- Borders the mesh door of a round food drum. Angles run from the hinge line about the drum's axis, lengths from mid-length.
- Mesh panel: 0.4 mm stainless, inside radius 58 mm, 144 mm long and 80.5 mm round, from 3 degrees on. All its cut edges must be covered.
- Drum rims: 155 mm apart. No gap may pass food 5 mm across.
- Two hinges, centred 62 mm either side, 24 mm long; their flaps lie on the outside, 2 to 8 mm from the hinge line.
- Seat: a rail 8 mm wide, centred on 84 degrees, its outer face 59 mm from the axis. The shut door is swung out 1.6 degrees about the hinge line, 60.8 mm from the axis, so that its free edge lies on this rail.
- A latch clip, 29 x 5 mm, is fixed outside at mid-length, centred on 81 degrees.
- Food pushes the shut door outward with 9 N. Only the clip and hinges hold it.
- 250 °C and dishwashing; 100,000 a year.

Only the middle of the free side is held, so that border must not bow open. I make the frame from 0.6 mm stainless 304, hemmed over all four mesh edges to a 1.6 mm sandwich. The free border is about 9 mm wide. Each half is a 75 mm cantilever with some 2.3 N spread along it, which bends it about 0.2 mm if the hem works as one section.

The frame is 151 mm long, leaving 2 mm to each rim, and covers 82 degrees plus its rounded edges, so it reaches over the rail. The window is 135 mm by 66 degrees with 3 mm corners. That leaves borders of 8 to 9 mm, enough for the hinge flaps, the clip and spot welds, and hides at least 4.5 mm of mesh on every side.

It is blanked with its window, struck to the curve with four flanges, and hemmed once the mesh is in.

The part in CadQuery (millimetres):

```python
"""Door frame, drawn about the drum's axis (x), before the door is swung out onto its seat. Its middle, 42.5 degrees from the hinge line, lies on the z axis; the hinge line is toward +y. The curved hems run right through; the straight ones butt on them, and are laser welded there."""

import math

import cadquery as cq

DRUM_L = 163
WALL_R = 58  # inside of the mesh
CAP_H = 6
FLOOR_X = DRUM_L / 2 - CAP_H
MESH_T = 0.4
MESH_R = WALL_R + MESH_T / 2
FRAME_T = 0.6
DOOR_L = 2 * FLOOR_X
DOOR_ARC = 82
DOOR_WINDOW_L, DOOR_WINDOW_ARC, DOOR_WINDOW_R = 135, 66, 3
HEM_T = MESH_T + 2 * FRAME_T


def radial_plane(angle):
    """Plane through the x axis, with its y axis at an angle from the global one."""
    a = math.radians(angle)
    return cq.Plane(origin=(0, 0, 0), xDir=(1, 0, 0), normal=(0, -math.sin(a), math.cos(a)))


def curved(radius, thickness, length, start, end, corner=0):
    """A piece of cylinder wall between two angles."""
    wall = (
        cq.Workplane(radial_plane(start))
        .moveTo(0, radius + thickness / 2)
        .rect(length, thickness)
        .revolve(end - start, (0, 0, 0), (1, 0, 0))
    )
    if corner:
        wall = wall.edges(cq.selectors.LengthNthSelector(0)).fillet(corner)
    return wall


def arc_slot(workplane, width, start, end):
    """A slot with round ends, along the arc of the mesh."""

    def point(radius, angle, along=0):
        a = math.radians(angle)
        return (
            radius * math.cos(a) - along * math.sin(a),
            radius * math.sin(a) + along * math.cos(a),
        )

    inner, outer = MESH_R - width / 2, MESH_R + width / 2
    middle = (start + end) / 2
    return (
        workplane.moveTo(*point(outer, start))
        .threePointArc(point(outer, middle), point(outer, end))
        .threePointArc(point(MESH_R, end, width / 2), point(inner, end))
        .threePointArc(point(inner, middle), point(inner, start))
        .threePointArc(point(MESH_R, start, -width / 2), point(outer, start))
        .close()
    )


start = 90 - DOOR_ARC / 2
end = start + DOOR_ARC

curved_hems = (
    cq.Workplane(radial_plane(start))
    .moveTo(0, MESH_R)
    .slot2D(DOOR_L, HEM_T)
    .moveTo(0, MESH_R)
    .slot2D(DOOR_L - 2 * FRAME_T, MESH_T)
    .revolve(DOOR_ARC, (0, 0, 0), (1, 0, 0))
    .cut(curved(MESH_R - HEM_T, HEM_T, DOOR_WINDOW_L, start, end))
)

straight_hems = arc_slot(cq.Workplane("YZ"), HEM_T, start, end)
straight_hems = arc_slot(straight_hems, MESH_T, start, end).extrude(DOOR_WINDOW_L / 2, both=True)

window = curved(
    WALL_R - HEM_T,
    3 * HEM_T,
    DOOR_WINDOW_L,
    90 - DOOR_WINDOW_ARC / 2,
    90 + DOOR_WINDOW_ARC / 2,
    DOOR_WINDOW_R,
)

result = curved_hems.union(straight_hems).cut(window)
```
